- Fixed half of a 60 mm square crossed-roller slide; its table moves 9.5 mm forward and 10.5 mm back.
- Datum: centre of the underside; x forward, z up.
- Below: M4 threads at (±25, ±25).
- Two rails, 5.5 wide, 6 high, 60 long, stand on z = 6, backs at y = ±13; M2 screws at x = ±7.5 and ±22.5, y = ±15.5. Preload pushes each inward with 120 N at z = 9.
- The table's rails sweep y = ±19.5 to ±25 down to z = 6, its skirts reach z = 6.5, its middle z = 12.5.
- From below, a key must reach the table's rail screws at y = -22.5, x = ±7.5 and ±22.5.
- Two 5 mm springs at y = ±8.25 hook on 2 mm posts at x = -25. A 10.5 mm wide block enters centrally from the rear.
- Stop pin: 2.5 mm, at (-12.75, 0), 200 N.
- Rear bracket: M2.5 screws at y = ±4, z = 3.75.
- Both sides: spare M2.5 threads at x = 0, ±8 and ±16, z = 3.5.
- 400 a year.

Straight motion depends on the two rail seats, so they are open ledges that a wheel can grind from end to end in one holding, to 0.004 mm. The plate is milled from C45 and blackened.

Two ribs back the rails. Between them a well 22.5 mm wide leaves each spring 0.5 mm of side room and the ribs 1.75 mm thick. The preload bends a rib with 120 × 3 / (60 × 1.75² / 6) = 12 MPa. At the rear the well narrows to a 12.5 mm groove, which passes the block with 1 mm on each side.

The flange is 6 mm thick. Button heads, 2.2 mm high, sit on 3 mm of steel and lie 0.8 mm under the moving rails. Troughs 0.5 mm deep keep those rails off the flange.

Four 2.3 mm key holes are offset by 3 mm from the table's rail screws. With the table 3 mm to one side a key reaches two screws, and with it 3 mm to the other side the remaining two.

CAD program (CadQuery, mm):

```python
"""X base."""

import math
import cadquery as cq


class Screw:
    """An ISO 4762 size with its holes."""

    def __init__(self, d, pitch, clear, bore):
        self.d = d
        self.pitch = pitch
        self.clear = clear
        self.bore = bore


M2 = Screw(2, 0.4, 2.4, 4.2)
M2_5 = Screw(2.5, 0.45, 2.9, 5)
M4 = Screw(4, 0.7, 4.5, 8)
BUTTON_HEAD_H = 2.2
EDGE = 0.3
CORNER = 0.5
STAGE = 60
HALF = STAGE / 2
MOUNT = 25  # stack joints: four M4 on a square of 50
MOUNT_SUNK = 0.8  # room between the button heads and the moving rails; the metal under them is thicker than a thread's run-out
GAP = 0.5
WAY_Y = 19
WAY_GAP = 1
RAIL_W, RAIL_H = 5.5, 6
LEDGE_Y, CHANNEL_Y = WAY_Y - WAY_GAP / 2, WAY_Y + WAY_GAP / 2
BASE_SHOULDER_Y, TABLE_SHOULDER_Y = LEDGE_Y - RAIL_W, CHANNEL_Y + RAIL_W
TROUGH_Y = TABLE_SHOULDER_Y + GAP  # the table's rails pass over shallow troughs in the base
RAIL_HOLES = 4
RAIL_HOLE_PITCH = 15
RAIL_SCREW_Y = 2.5
RAIL_THREAD = 2.7
KEY_HOLE_D, KEY_HOLE_SHIFT = 2.3, 3  # with the table's rails this far to either side, a key reaches two screws of the adjustable rail through the base
GROOVE_W = 12.5
WELL_W, WELL_R, WELL_WALL = 22.5, 3, 2.5  # behind its mouth the groove widens for the springs
SIDE_PITCH = 8
BASE_SIDE_HOLES, BASE_SIDE_DROP, BASE_SIDE_THREAD = 5, 2.5, 5
SIDE_SLIT_L, SIDE_SLIT_W, SIDE_SLIT_DEPTH = 4.5, 0.45, 0.2
OVERRUN = 0.5  # the stop lies this far beyond the reach of the screw that drives the table, so that it never takes that screw's thrust
PIN_D = 2.5
PIN_SEAT_D = 2.48
POST_D = 2
SPRING_Y = 8.25

FLANGE = 6
AHEAD = 9.5  # the part of the travel that lies forward
PRELOAD_SIDE = -1
BLOCK_L = 6
BASE_POST_X = -25
BASE_PIN_X = -HALF + BLOCK_L + AHEAD + OVERRUN + PIN_D / 2
MOUNT_SEAT = FLANGE - BUTTON_HEAD_H - MOUNT_SUNK
BASE_SIDE_Z = FLANGE - BASE_SIDE_DROP

SOLE_H = 7
SPACER_T = 3
HOUSING_H = 10
HOUSING_Z = SOLE_H + SPACER_T
X_LEVEL = HOUSING_Z + HOUSING_H
BRACKET_SCREW_Y = 4
BRACKET_THREAD = 5.8
X_FOOT_Z = 20.5
X_FOOT_H = 6.5
X_FOOT_SCREW_Z = X_FOOT_Z + X_FOOT_H / 2
SIDES = (-1, 1)
MOUNTS = [(i * MOUNT, j * MOUNT) for i in SIDES for j in SIDES]


def row(count, pitch):
    return [(k - (count - 1) / 2) * pitch for k in range(count)]


def drilled(body, plane, points, d, depth):
    """Holes into a face, whose plane has z out of it."""
    return body.cut(cq.Workplane(plane).pushPoints(points).circle(d / 2).extrude(-depth))


def tapped(body, plane, points, size, depth):
    """Blind threads; the tap drill goes two pitches deeper."""
    body = drilled(body, plane, points, size.d, depth)
    return drilled(body, plane, points, size.d - size.pitch, depth + 2 * size.pitch)


def counterbored(body, plane, points, size, sunk, depth):
    body = drilled(body, plane, points, size.clear, depth)
    return drilled(body, plane, points, size.bore, sunk)


RAIL_SCREW_XS = row(RAIL_HOLES, RAIL_HOLE_PITCH)
BASE_RAIL_HOLES = [(x, side * (BASE_SHOULDER_Y + RAIL_SCREW_Y)) for side in SIDES for x in RAIL_SCREW_XS]
KEY_HOLES = [
    (x - math.copysign(KEY_HOLE_SHIFT, x), PRELOAD_SIDE * (TABLE_SHOULDER_Y - RAIL_SCREW_Y))
    for x in RAIL_SCREW_XS
]

TOP = cq.Plane((0, 0, FLANGE), (1, 0, 0), (0, 0, 1))

# on the face that takes the ways only the long edges are broken
base = (
    cq.Workplane("XY")
    .rect(STAGE, STAGE)
    .extrude(FLANGE)
    .edges("|Z")
    .chamfer(CORNER)
    .faces("<Z")
    .edges()
    .chamfer(EDGE)
    .faces(">Z")
    .edges("|X")
    .chamfer(EDGE)
)

# two ribs back the rails and wall the springs' well
groove = cq.Workplane(TOP).rect(STAGE, GROOVE_W).extrude(RAIL_H)
well = (
    cq.Workplane(TOP)
    .center(HALF, 0)
    .rect(2 * (STAGE - WELL_WALL), WELL_W)
    .extrude(RAIL_H)
    .edges("|Z")
    .fillet(WELL_R)
)
ribs = cq.Workplane(TOP).rect(STAGE, 2 * BASE_SHOULDER_Y).extrude(RAIL_H).cut(groove).cut(well)
base = base.union(ribs)

troughs = (
    cq.Workplane(TOP)
    .pushPoints([(0, side * (LEDGE_Y + TROUGH_Y) / 2) for side in SIDES])
    .rect(STAGE, TROUGH_Y - LEDGE_Y)
    .extrude(-GAP)
)
base = base.cut(troughs)

base = counterbored(base, TOP, MOUNTS, M4, FLANGE - MOUNT_SEAT, FLANGE)

for side in SIDES:
    face = cq.Plane((0, side * HALF, BASE_SIDE_Z), (1, 0, 0), (0, side, 0))
    base = tapped(base, face, [(x, 0) for x in row(BASE_SIDE_HOLES, SIDE_PITCH)], M2_5, BASE_SIDE_THREAD)
    slits = (
        cq.Workplane(face)
        .pushPoints([(-MOUNT, 0), (MOUNT, 0)])
        .slot2D(SIDE_SLIT_L, SIDE_SLIT_W)
        .extrude(-SIDE_SLIT_DEPTH, taper=45)
    )
    base = base.cut(slits)

base = tapped(base, TOP, BASE_RAIL_HOLES, M2, RAIL_THREAD)
base = drilled(base, TOP, KEY_HOLES, KEY_HOLE_D, FLANGE)
base = drilled(base, TOP, [(BASE_PIN_X, 0)], PIN_SEAT_D, FLANGE)
base = drilled(base, TOP, [(BASE_POST_X, side * SPRING_Y) for side in SIDES], POST_D, FLANGE)

drive_end = cq.Plane((-HALF, 0, X_FOOT_SCREW_Z - X_LEVEL), (0, 1, 0), (-1, 0, 0))
base = tapped(base, drive_end, [(side * BRACKET_SCREW_Y, 0) for side in SIDES], M2_5, BRACKET_THREAD)

result = base
```
